Design the ring that passes a robot arm's shoulder or elbow torque from the drive to the next link. Take the front face of the output bearing's inner ring as datum. The ring is 30 mm in bore and 10 mm wide; a hub fills the rear 4 mm and is drawn forward by eight M4 screws on Ø22, with two Ø3 pins on Ø25. A Ø37 seal lip runs up to 4.2 mm in front of the datum. The link's face lies 11.5 mm in front, with a Ø40.5 bore, twelve M3 inserts on Ø80 and room for a Ø3 dowel. The drive's own Ø90 barrel ends 5.2 mm in front and must not be touched. Wires 5 mm across pass through the centre. Peak torque is 55 N m, and a brake stop gives 77. Yearly need: 200.

Everything here is round about one axis, so the flange is turned from aluminium 6061-T6, drilled, and painted where it shows.

A Ø29.99 journal enters the bearing for 5.6 mm. That leaves 0.4 mm before the hub, so the screws clamp the bearing ring and not the two spigots. The Ø37 seal track follows, then a Ø90 disc 5.5 mm thick, whose face stays 0.8 mm off the barrel. On the link's side a Ø40 pilot, 4 mm long, centres the joint.

The M4 heads sit in a Ø31 recess on a web 10.1 mm thick, with a Ø10 way for the wires.

Twelve M3 at about 2 kN carry 12 x 2,000 x 0.15 x 0.040 = 144 N m by friction, nearly twice the brake stop. Their heads must clear the turning barrel, so the counterbores are 3.2 mm deep for 3 mm heads, over a 2.3 mm floor.

The model, in CadQuery:

```python
"""Seam flange. The datum, the front face of the bearing's inner ring, is at z = 5.5; +Z points back into the drive."""

import math
import cadquery as cq

BARREL_D = 90
BARREL_R = BARREL_D / 2
SEAM_GAP = 0.5
SEAM_W = 6
GEAR_BACK = 33
CLAMP_GAP = 0.4  # left open at each face that mustn't seat before the crossed roller bearing is clamped
HUB_SPIGOT, LINK_FLOOR, HEAD_BORE = 4, 2.3, 6
DOWEL_HOLE = 2.97
PIN_FIT = 0.02
REGISTER_PLAY = 0.01  # on the diameter of the journal in the bearing
CLEARANCE = {2: 2.2, 2.5: 2.7, 3: 3.4, 4: 4.5, 5: 5.5}

cup_l = 14
bearing, seal = (30, 55, 10), (37, 47)
hub_t, hub_pcd, hub_n, hub_hole = 3.5, 22, 8, 4.3
pin_d, pin_pcd = 3, 25
hub_head_z, recess_d, way_d = 1, 31, 10
link_pcd, link_n, pilot_d = 80, 12, 40

cup_z = GEAR_BACK - cup_l
bearing_back = cup_z - hub_t
bearing_z = bearing_back - bearing[2]


def chamfered(corners):
    """The outline through (r, z) corners; a third number chamfers that corner."""
    points = []
    for before, corner, after in zip(corners[-1:] + corners, corners, corners[1:] + corners[:1]):
        if len(corner) == 2:
            points.append(corner)
            continue
        for other in (before, after):
            share = corner[2] / math.dist(corner[:2], other[:2])
            points.append(tuple(corner[i] + (other[i] - corner[i]) * share for i in (0, 1)))
    return points


def flange_hub():
    """From the recess for the hub screws, through the cable way and round the bearing seat, to the seal's track."""
    seat, end = (bearing[0] - REGISTER_PLAY) / 2, bearing_back - HUB_SPIGOT - CLAMP_GAP
    return [(recess_d / 2, hub_head_z), (way_d / 2, hub_head_z, 0.4), (way_d / 2, end, 0.4), (seat, end, 0.4),
            (seat, bearing_z), (seal[0] / 2, bearing_z, 0.3)]


def seam_flange_section():
    pilot = pilot_d / 2
    return flange_hub() + [(seal[0] / 2, -SEAM_GAP), (BARREL_R, -SEAM_GAP, 0.4), (BARREL_R, -SEAM_W, 0.4), (pilot, -SEAM_W),
                           (pilot, -SEAM_W - 4, 0.8), (recess_d / 2, -SEAM_W - 4, 0.5)]


corners = seam_flange_section()
width = SEAM_W
hub_face = cq.Workplane("XY", origin=(0, 0, hub_head_z))
seam_face = cq.Workplane("XY", origin=(0, 0, -SEAM_GAP))

flange = cq.Workplane("XZ").polyline(chamfered(corners)).close().revolve(360, (0, 0), (0, 1))

# Two pins between the hub screws key the flange to the hub.
flange = (
    flange.copyWorkplane(hub_face)
    .polarArray(hub_pcd / 2, 0, 360, hub_n)
    .circle(hub_hole / 2)
    .cutBlind(bearing_back)
    .copyWorkplane(hub_face)
    .polarArray(pin_pcd / 2, 180 / hub_n, 360, 2)
    .circle((pin_d + PIN_FIT) / 2)
    .cutBlind(bearing_back)
)

flange = (
    flange.copyWorkplane(seam_face)
    .polarArray(link_pcd / 2, 180 / link_n, 360, link_n)
    .cboreHole(CLEARANCE[3], HEAD_BORE, width - SEAM_GAP - LINK_FLOOR)
    .copyWorkplane(seam_face)
    .pushPoints([(link_pcd / 2, 0)])
    .hole(DOWEL_HOLE)
)

result = flange
```
